Coffee dust must not reach the motor under a grinder's burrs, so a rubber lip seal for a 28 mm shaft runs on a separate wearing surface round the rotor's hub. The hub is die-cast aluminium with a 24.03 mm journal, 11.3 long up to a shoulder; the seal's body lies 2.5 to 7.5 mm from that shoulder, and the rotor is lowered through it at assembly, journal end first. It turns at 1,400 rpm among abrasive, oily grounds and some damp, between about −20 °C in storage and 70 °C in use, and we need 10,000 a year.

A lip with coffee grit under it would soon groove soft metal, so the track has to be hard as well as rustproof. I use stainless 420, turned from hollow bar and hardened to 53 HRC. The track is then plunge ground: a grinding wheel fed along it would leave a fine helix that can pump dust past the lip.

The bore is ground to 24.00 mm, a 0.03 mm press fit. Even on a rigid hub that stretches the ring by only 0.03/24, or 250 MPa, well within hardened 420. Aluminium shrinks more than steel, but 40 degrees of cooling takes only about 0.01 mm off the grip.

The sleeve is 11 mm long, just short of the journal. Its leading end tapers at 20 degrees over 3.8 mm, down to 25.2 mm across, and so opens the lip gently. The full diameter is 7.2 mm long and carries the seal but for its last 0.3 mm.

The part in OpenSCAD (millimetres):

```openscad
// Seal sleeve. Z runs from the tapered leading end, at 0, up to the end that meets the hub's shoulder, at 11.

$fn = 96;

sleeve_d = 28;
sleeve_bore = 24;
sleeve_l = 11;
sleeve_lead = [1.4, 3.8];  // the seal's track, with a 20 degree lead-in

r = sleeve_d / 2;
bore = sleeve_bore / 2;

// [radius, z], revolved about Z
rotate_extrude()
    polygon([
        [bore, 0],
        [r - sleeve_lead[0], 0],
        [r, sleeve_lead[1]],
        [r, sleeve_l],
        [bore + 0.3, sleeve_l],
        [bore, sleeve_l - 0.3],
    ]);
```
